Design the upright of a gripper finger that holds one side of a lidded tray. A machine has two fingers, so 100 a year.

Origin: under the finger's horizontal bar, on the tray's centreline. x runs along the tray's side, y outward from the tray's centre, z up.

- Bar: sits on z = 0. Two M4 screws at x = ±6, y = 109 reach 10 mm down.
- Supporting tips: fixed under z = -74 by M3 screws at x = ±66 ±4.2, y = 109, reaching 5 mm up.
- Corner blocks: lie against your face at y = 103, between x = 57 and 75 on each side. Two M3 x 20 countersunk screws each, at x = ±66 ±4.2 and z = -62, come from outside and need 8 mm in the block.
- The tray's lid reaches y = 100.5.

The gripper squeezes with 150 N, shared by the two blocks. Every gram comes off the arm's payload.

The load enters at two places 132 mm apart and leaves at the middle of the top, so the natural shape is an upside-down U. Cut from 12 mm 6061-T6 plate, it weighs about 135 g. The same outline left solid would be 337 g.

Thickness follows from the corner screws: 20 mm long, less 8 in the block, leaves 12. The inner face at y = 103 clears the lid by 2.5 mm.

Legs and top are 18 mm wide. Each leg takes 75 N about 53 mm below the middle of the top: 75 × 53 / 432 mm³ = 9 MPa. The top works harder: it bends at 75 × 66 / 432 mm³ = 11 MPa and twists at 75 × 53 / 599 mm³ = 7 MPa, together 16 MPa, where 6061-T6 yields at 240. At each block the leg's bending gives 0.02 mm, the top's bending 0.02 and its twist 0.07. That is about 0.1 mm, so the finger stays stiff. Radii of 40 outside and 22 inside keep the width even round the bends, and a router cuts the whole outline in one clamping.

The tip threads are drilled about 7.5 mm up from the leg's end. The corner screws cross 12 mm up, so the holes don't meet. After drilling it is tumbled and anodised.

CAD program (FreeCAD, mm):

```python
"""Finger arch."""

import math

import FreeCAD as App
import Part
from FreeCAD import Vector

PITCH = {2.5: 0.45, 3: 0.5, 4: 0.7, 5: 0.8, 6: 1, 8: 1.25, 10: 1.5}
CLEAR = {2.5: 2.9, 3: 3.4, 4: 4.5, 5: 5.5, 6: 6.6, 8: 9, 10: 11}
SUNK = 2.24  # ISO 10642 head, in thread diameters
ARCH_SPAN, ARCH_HEIGHT, ARCH_W, ARCH_T, ARCH_R, ARCH_Y = 150, 74, 18, 12, 40, 103
LEG_SCREWS = (-4.2, 4.2)
CORNER_UP = 12


def outline(corners, y):
    """A face at y through corners (x, z), or (x, z, radius) where the square corner is round."""
    points = [Vector(c[0], y, c[1]) for c in corners]
    turns = []
    for i, corner in enumerate(corners):
        p = points[i]
        if len(corner) == 3:
            radius = corner[2]
            before = (points[i - 1] - p).normalize()
            after = (points[(i + 1) % len(points)] - p).normalize()
            middle = p + (before + after) * (radius * (1 - math.sqrt(0.5)))
            turns.append([p + before * radius, middle, p + after * radius])
        else:
            turns.append([p])
    edges = []
    for turn, following in zip(turns, turns[1:] + turns[:1]):
        if len(turn) == 3:
            edges.append(Part.Arc(*turn).toShape())
        edges.append(Part.LineSegment(turn[-1], following[0]).toShape())
    return Part.Face(Part.Wire(edges))


def spots(points, z, down=False):
    """Places on a level face: a point, and the way out of the face."""
    return [(Vector(x, y, z), Vector(0, 0, -1 if down else 1)) for x, y in points]


def holes(places, d, depth):
    return [Part.makeCylinder(d / 2, depth, p, out * -1) for p, out in places]


def sunk_holes(places, m, depth):
    """Clearance holes for ISO 10642 screws."""
    heads = [Part.makeCone(SUNK * m / 2 + 0.5, m / 2, (SUNK - 1) * m / 2 + 0.5, p + out * 0.5, out * -1)
             for p, out in places]
    return holes(places, CLEAR[m], depth) + heads


def blind_holes(places, d, depth):
    tips = [Part.makeCone(d / 2, 0, 0.3 * d, p - out * depth, out * -1) for p, out in places]
    return holes(places, d, depth) + tips


def blind_threads(places, m, engaged):
    """Tapped 1.5 pitches past the screw's tip, and drilled 2 pitches further."""
    return (holes(places, m, engaged + 1.5 * PITCH[m])
            + blind_holes(places, m - PITCH[m], engaged + 3.5 * PITCH[m]))


def arch_screws(z):
    return spots([(-6, ARCH_Y + ARCH_T / 2), (6, ARCH_Y + ARCH_T / 2)], z)


def tip_screws(x, z):
    return spots([(x + dx, ARCH_Y + ARCH_T / 2) for dx in LEG_SCREWS], z, down=True)


def corner_screws():
    return [(Vector(side * (ARCH_SPAN - ARCH_W) / 2 + dx, ARCH_Y + ARCH_T, CORNER_UP - ARCH_HEIGHT), Vector(0, 1, 0))
            for side in (-1, 1) for dx in LEG_SCREWS]


outer, inner = ARCH_SPAN / 2, ARCH_SPAN / 2 - ARCH_W
arch = outline([(-outer, -ARCH_HEIGHT), (-inner, -ARCH_HEIGHT), (-inner, -ARCH_W, ARCH_R - ARCH_W),
                (inner, -ARCH_W, ARCH_R - ARCH_W), (inner, -ARCH_HEIGHT), (outer, -ARCH_HEIGHT),
                (outer, 0, ARCH_R), (-outer, 0, ARCH_R)], ARCH_Y).extrude(Vector(0, ARCH_T, 0))
cutters = blind_threads(arch_screws(0), 4, 10)
cutters += sunk_holes(corner_screws(), 3, ARCH_T)
for side in (-1, 1):
    cutters += blind_threads(tip_screws(side * (outer + inner) / 2, -ARCH_HEIGHT), 3, 5)
for cutter in cutters:
    arch = arch.cut(cutter)

result = arch.removeSplitter()
Part.show(result)
```
